A tracked robot's sprocket shaft needs a sealed housing that keeps the belt's pull off the gearbox; 200 are needed a year. From the outer face of the hull's 3 mm wall, outward positive, it passes a 61 mm hole in that wall and centres a gearbox ring of 60 mm bore on the wall's inner side; it fills the gap to an 8 mm steel plate at +12 mm with a 62 mm bore, and carries two bearings of 25 × 52 × 15 mm centred at +7.5 and +64.5 mm, with a 47 × 7 mm shaft seal beyond them. A rotating cup of 65 mm bore surrounds its outer end, with its floor at +82 mm; the outer bearing presses with 4.3 kN and the inner one with 1.5 kN the other way, mud and hose water must stay out, and shaft and bearings go in from the hull's side.

Everything here is round and on one axis, so it is turned from 6061-T6 aluminium, which saves weight.

- One 52 mm bore runs from the hull's end to a shoulder before the seal, so shaft and bearings slide in together. A circlip groove at the hull's end keeps them in.
- The barrel is 62 mm outside: it fits the plate's bore and leaves 1.5 mm to the cup. It ends at +80 mm, 2 mm from the cup's floor.
- Where it leaves the plate, 4.3 kN at 44.5 mm bends it with 190 N m, only 16 MPa.
- A 112 mm flange fills the gap. Four M8 threads take screws from the plate and four M6 threads take screws from the wall.
- A land of 96 mm stands 0.8 mm proud towards the wall. The wall's screws clamp metal on metal there, while a gasket round it is squeezed to a set thickness. All eight threads run right through the flange inside the gasket, so their screws go in with thread locker, which keeps water from creeping along them.
- A 60 mm spigot centres the gearbox ring.

The model, in CadQuery:

```python
"""Bearing housing. z is the distance from the robot's middle, outward; the outer face of the hull's wall lies at z = 260."""

import math
import cadquery as cq


def polar(origin, length, angle):
    """The point of a side view that lies so far from origin, at that angle above +x."""
    return origin[0] + length * math.cos(math.radians(angle)), origin[1] + length * math.sin(math.radians(angle))


EDGE = 0.5  # lead-in chamfer of turned pieces
SLIP, BEARING_FLOAT = 0.01, 0.2  # play of the bearings' outer rings: in their H7 bores, and between lip and circlip
HULL_HALF = 260
BOSS_L = 12
SIDE_Y = HULL_HALF + BOSS_L
TRACK_Y = 355
DRIVE_BEARING = (25, 52, 15, 33.6)  # 6205-2RS C3
HOUSING_SEAT = DRIVE_BEARING[1] + SLIP
DRIVE_CLIP = (55, 2, 2.15, 4.7)  # DIN 472 52
SEAL = (30, 47, 7)  # DIN 3760 AS
HOUSING_IN, HOUSING_OUT, HOUSING_SPIGOT, HOUSING_FLANGE, HOUSING_BARREL = HULL_HALF - 7, TRACK_Y - 15, 60, 112, 62
HOUSING_SCREWS = [polar((0, 0), 42, 90 * k + 45) for k in range(4)]
WALL_SCREWS = [polar((0, 0), 44, 90 * k) for k in range(4)]
GASKET_SQUEEZED = 0.8
HOUSING_LAND = 96
INNER_BEARING_Y, OUTER_BEARING_Y = HULL_HALF, HOUSING_OUT - 23
BEARING_STOP_Y = OUTER_BEARING_Y + DRIVE_BEARING[2]
HOUSING_GROOVE = (DRIVE_CLIP[0], INNER_BEARING_Y - BEARING_FLOAT - DRIVE_CLIP[2], INNER_BEARING_Y - BEARING_FLOAT)
HOUSING_BACK = HULL_HALF + GASKET_SQUEEZED

spigot_r, barrel_r = (HOUSING_SPIGOT - 0.05) / 2, (HOUSING_BARREL - 0.05) / 2
land_r, flange_r = HOUSING_LAND / 2, HOUSING_FLANGE / 2
seat_r, seal_r = HOUSING_SEAT / 2, SEAL[1] / 2

# half section, up the outside and back down the bore
profile = [
    (spigot_r - EDGE, HOUSING_IN),
    (spigot_r, HOUSING_IN + EDGE),
    (spigot_r, HULL_HALF),
    (land_r, HULL_HALF),
    (land_r, HOUSING_BACK),
    (flange_r - EDGE, HOUSING_BACK),
    (flange_r, HOUSING_BACK + EDGE),
    (flange_r, SIDE_Y - EDGE),
    (flange_r - EDGE, SIDE_Y),
    (barrel_r, SIDE_Y),
    (barrel_r, HOUSING_OUT - EDGE),
    (barrel_r - EDGE, HOUSING_OUT),
    (seal_r + EDGE, HOUSING_OUT),
    (seal_r, HOUSING_OUT - EDGE),
    (seal_r, BEARING_STOP_Y + EDGE),
    (seal_r + EDGE, BEARING_STOP_Y),
    (seat_r, BEARING_STOP_Y),
    (seat_r, HOUSING_IN + EDGE),
    (seat_r + EDGE, HOUSING_IN),
]

# circlip groove
groove = (
    cq.Workplane("XY", origin=(0, 0, HOUSING_GROOVE[1]))
    .circle(HOUSING_GROOVE[0] / 2)
    .extrude(HOUSING_GROOVE[2] - HOUSING_GROOVE[1])
)

result = (
    cq.Workplane("XZ")
    .polyline(profile)
    .close()
    .revolve(360, (0, 0, 0), (0, 1, 0))
    .cut(groove)
    .copyWorkplane(cq.Workplane("XY", origin=(0, 0, SIDE_Y)))
    .pushPoints(HOUSING_SCREWS)
    .hole(8)
    .pushPoints(WALL_SCREWS)
    .hole(6)
)
```
